Inside a cylinder barrel of 48 mm bore, something must stop the piston from turning while a ball screw drives it with up to 3.8 N m. Your part is the rail along the barrel's wall.

Its seat in the wall is 8.2 mm wide and lies 24.5 mm from the axis, with 4.5 mm of aluminium behind it. The piston's groove is 9 mm wide, with its floor 20 mm from the axis. In it sits a plastic block, 30 mm long, with an 8.05 mm slot that reaches out to 22.8 mm from the axis.

Measured from the barrel's lower end, the block sweeps from 105 to 384 mm. The piston's split guide strips, with 11 mm gaps, sweep from 76 to 430 mm, and the rail must lie in their gaps throughout. At assembly the barrel slides blind over the piston. 300 a year.

Bright key steel comes with a true width and smooth flanks, which is all that a sliding rail needs. A 5/16 inch square bar is milled on one face to a height of 4 mm and sawn to 371 mm, so it starts at 76 mm and ends past the strips' last position.

The section is 7.938 × 4 mm. It leaves 0.11 mm in the block's slot and 0.5 mm above the piston's groove. At peak torque the block pushes on its flank with about 3.8 / 0.0219 = 174 N, which the sides of the barrel's seat back up.

Fourteen M3 threads at 27.5 mm pitch take screws from outside the barrel. The bore stays clear of heads, and the rail is held flat along its length.

The lower end is ground to a point, from full width to 4 mm over 7 mm. As the barrel goes on, it finds the slot and turns the piston into line.

The part in OpenSCAD (millimetres):

```openscad
// Guide key. Its pointed lower end is at z = 0, 76 mm above the barrel's lower end. It lies on its seat at y = 0, and +y points to the axis.
//
// NUT_Z, PISTON_Z, KEY_Z, KEY_SCREW_TOP and KEY_SCREWS count from a point 112 mm below the barrel's lower end.

$fn = 96;
eps = 0.1;

M3_D = 3;
OVERRUN = 5;
SQUEEZE = 7;
NUT_FLANGE_T = 10;
NUT_Z = 170;
PISTON_Z = NUT_Z + NUT_FLANGE_T;
STRIP_AT = [20, 115];
KEY_W = 7.938;
KEY_H = 4;
KEY_EDGE = 0.4;
KEY_TIP_W = 4;  // its lower end is pointed, and turns the piston into line as the barrel goes on
KEY_TIP_L = 7;
KEY_SCREW_TOP = 552;
KEY_PITCH = 27.5;
KEY_SCREW_COUNT = 14;
KEY_SCREWS = [for (k = [0 : KEY_SCREW_COUNT - 1]) KEY_SCREW_TOP - k * KEY_PITCH];
KEY_Z = PISTON_Z + STRIP_AT[0] - OVERRUN - SQUEEZE;
KEY_L = KEY_SCREW_TOP + KEY_TIP_L - KEY_Z;

module profile() {
    offset(r = KEY_EDGE)
        offset(delta = -KEY_EDGE)
            translate([-KEY_W / 2, 0])
                square([KEY_W, KEY_H]);
}

// The slope runs on past both of its ends, so that the cutter clears the key's faces.
module tip_cutter() {
    low = [KEY_TIP_W / 2, 0];
    high = [KEY_W / 2, KEY_TIP_L];
    start = low - eps * (high - low);
    end = high + eps * (high - low);
    translate([0, KEY_H + eps, 0])
        rotate([90, 0, 0])
            linear_extrude(KEY_H + 2 * eps)
                polygon([start, [end[0], start[1]], end]);
}

module key() {
    difference() {
        linear_extrude(KEY_L)
            profile();
        for (side = [0, 1])
            mirror([side, 0, 0])
                tip_cutter();
        for (z = KEY_SCREWS)
            translate([0, KEY_H + eps, z - KEY_Z])
                rotate([90, 0, 0])
                    cylinder(d = M3_D, h = KEY_H + 2 * eps);
    }
}

key();
```
